- Job: the pivot of a copper switch blade between two spring cheeks.
- Stack, from the datum on the first cheek's outer face: cheek 1.5 mm with an 8 mm hole; blade 8 mm with an 8.2 mm hole; cheek 1.5 mm with a 6 mm hole.
- The cheeks carry the current and press on the blade with 40 to 70 N. Fitting the pivot must not change that pressure.
- The blade swings about 53° at each operation, with up to 610 N from its drive rod.
- The pivot must never come loose, and is not taken out again.
- Indoors, at 10 kV.
- 360 a year.

An ordinary rivet would squeeze the whole stack as it is closed, and the contact pressure would be whatever the hammer left. This one has a step.

Its 7.9 mm shoulder is 9.8 mm long, and lands on the second cheek round the 6 mm hole. Only the 6 mm tail goes through, and it is set over to a head 9 mm across and 3 mm high. The blow runs through the shoulder into that one cheek, and leaves the blade and the other cheek free. Those two are 1.5 + 8 = 9.5 mm thick, so 0.3 mm stays free under the first head. A shoulder of just 9.5 mm would have no clearance, and a blade only 0.05 mm over its thickness would be clamped under that head as the tail is set.

The first head is 16 mm across and 3 mm thick, ample over an 8 mm hole. The blade has 0.3 mm of play to turn in.

C260 brass is ductile enough to be headed cold without cracking, and does not rust in the joint. At 360 a year the stepped blank is turned from bar.

The model, in FreeCAD:

```python
"""HV pivot rivet. Its shoulder takes the riveting, so that the blade and one cheek stay free; z is 0 on the first cheek's outer face."""

import FreeCAD as App
import Part
from FreeCAD import Vector

CHEEK_T = 1.5
PIVOT_D = 8
RIVET_TAIL = 6
RIVET_HEAD = (16, 3)
RIVET_SET = (9, 3)
HV_BLADE_T = 8
HEAD_GAP = 0.3  # between the first cheek and the head

tail = RIVET_TAIL
end = RIVET_SET

(head_d, head_h), (end_d, end_h), grip = RIVET_HEAD, end, HV_BLADE_T + 2 * CHEEK_T

head = Part.makeCylinder(head_d / 2, head_h, Vector(0, 0, HEAD_GAP))
shoulder = Part.makeCylinder((PIVOT_D - 0.1) / 2, grip - CHEEK_T + HEAD_GAP, Vector(0, 0, CHEEK_T - grip))
shank = Part.makeCylinder(tail / 2, grip, Vector(0, 0, -grip))
set_end = Part.makeCylinder(end_d / 2, end_h, Vector(0, 0, -grip - end_h))

result = head.multiFuse([shoulder, shank, set_end]).removeSplitter()
Part.show(result)
```
